- Carries everything on a 23 kg benchtop machine. Datum: middle of the front edge, on the top face; x right, y back.
- A guide rail 15 mm wide and 540 mm long lies on top, centred at x -10, y 88. It has nine M4 screws 60 mm apart.
- Stop blocks at its ends take M5 screws at x -290 and 270, y 88. One more M5 screw at x -171.25, y 101 limits a slide.
- Two uprights, each 12 x 100 mm in plan, stand at x ±294, y 310. Their ends are tapped M6 at 35 mm either side of the middle, with 5 x 12 mm dowels at 15 mm.
- Four levelling feet, M8 studs, 48 mm across.
- Operators need a 20 mm scale in front of y 43.
- Hands press with 50 N at mid span.
- The machine has a 220 V heater, so the base must be earthed. The earth wire ends on the right upright.
- Room: 640 x 400 mm. Dry workshop, 100 a year.

The uprights set the width: their outer faces are 600 mm apart, and the plate ends flush with them. It is 370 mm deep, which leaves 10 mm behind the uprights.

I choose 10 mm 6061-T6 plate, milled round and anodised. It weighs 6.0 kg, where steel would weigh 17.4. With feet 504 mm apart, 50 N at mid span bends it by 50 x 504³ / (48 x 70,000 x 30,833) = 0.06 mm. The thickness also gives M8, M5 and M4 threads their full 10 mm, so no nuts are needed for rail or stops.

The uprights are screwed from below through 6.6 mm holes. Anodising insulates, so a serrated safety washer, 10 mm across, goes under each M6 head: its teeth cut through to the metal and earth the plate. Their dowel holes are reamed 6 mm deep, half a dowel, and stay blind.

The scale is a row of 28 conical dimples at y 25, 5 mm across, which can't wear off like print. The top edges have a 0.5 mm chamfer.

The model, in OpenSCAD:

```openscad
// Base.

$fn = 96;
eps = 0.01;

CLEARANCE = 6.6; // M6
CAP_HEAD = 8.5; // M5
DOWEL_D = 5;
DOWEL_L = 12;
LEAD_IN = 0.3;

BASE_W = 600;
BASE_D = 370;
BASE_T = 10;
BASE_EDGE = 0.5;
FOOT_X = 252;
FOOT_INSET = 58;
// the scale that the fixtures are set by
MARK_Y = 25;
MARK_PITCH = 20;
MARK_COUNT = 28;
MARK_D = 5;
BEAM_Y = 250;
BEAM_T = 10;
UPRIGHT_T = 12;
UPRIGHT_D = 100;
UPRIGHT_X = (BASE_W - UPRIGHT_T) / 2;
UPRIGHT_Y = BEAM_Y + BEAM_T + UPRIGHT_D / 2;
// from the middle of its foot
UPRIGHT_SCREWS = 35;
UPRIGHT_DOWELS = 15;
WORK_Y = 88; // the rail's middle line
RAIL_X = -10;
RAIL_L = 540;
RAIL_PITCH = 60;
RAIL_SCREWS = 9;
STOP_L = 20;
STOP_XS = pair((RAIL_L + STOP_L) / 2, RAIL_X);
SLIDE_X = -93;
LOCK_X = -40;
LOCK_L = 24;
// a screw's head stops the left slide after 22 mm; the screw stands 13 mm behind the rail's middle
LEFT_REACH = 22;
SLIDE_STOP_BACK = 13;
SLIDE_STOP = [SLIDE_X + LOCK_X - LOCK_L / 2 - LEFT_REACH - CAP_HEAD / 2, WORK_Y + SLIDE_STOP_BACK];

function pair(half, middle = 0) = [middle - half, middle + half];

function row(count, pitch, middle = 0) =
    [for (k = [0 : count - 1]) middle + (k - (count - 1) / 2) * pitch];

// Places its children at each crossing of xs and ys.
module grid(xs, ys) {
    for (x = xs, y = ys)
        translate([x, y, 0]) children();
}

module plate() {
    hull() {
        translate([-BASE_W / 2, 0, -BASE_T])
            cube([BASE_W, BASE_D, BASE_T - BASE_EDGE]);
        translate([-BASE_W / 2 + BASE_EDGE, BASE_EDGE, -BASE_T])
            cube([BASE_W - 2 * BASE_EDGE, BASE_D - 2 * BASE_EDGE, BASE_T]);
    }
}

module through_hole(d) {
    translate([0, 0, -BASE_T - eps])
        cylinder(d = d, h = BASE_T + 2 * eps);
}

// A blind reamed seat with a lead-in, over the drilled hole and its tip.
module dowel_hole() {
    r = DOWEL_D / 2;
    core_r = (DOWEL_D - 0.2) / 2;
    seat = DOWEL_L / 2;
    depth = seat + 0.6;
    rotate_extrude()
        polygon([
            [0, eps],
            [0, -depth - core_r * tan(20)],
            [core_r, -depth],
            [core_r, -seat],
            [r, -seat],
            [r, -LEAD_IN],
            [r + LEAD_IN, 0],
            [r + LEAD_IN, eps]
        ]);
}

module mark() {
    translate([0, 0, -MARK_D / 2])
        cylinder(r1 = 0, r2 = MARK_D / 2 + eps, h = MARK_D / 2 + eps);
}

difference() {
    plate();

    // feet
    grid(pair(FOOT_X), [FOOT_INSET, BASE_D - FOOT_INSET]) through_hole(8);
    // rail screws
    grid(row(RAIL_SCREWS, RAIL_PITCH, RAIL_X), [WORK_Y]) through_hole(4);
    // rail stops
    grid(STOP_XS, [WORK_Y]) through_hole(5);
    // slide stop
    translate(SLIDE_STOP) through_hole(5);
    // upright screws
    grid(pair(UPRIGHT_X), pair(UPRIGHT_SCREWS, UPRIGHT_Y)) through_hole(CLEARANCE);
    // upright dowels
    grid(pair(UPRIGHT_X), pair(UPRIGHT_DOWELS, UPRIGHT_Y)) dowel_hole();

    grid(row(MARK_COUNT, MARK_PITCH, RAIL_X), [MARK_Y]) mark();
}
```
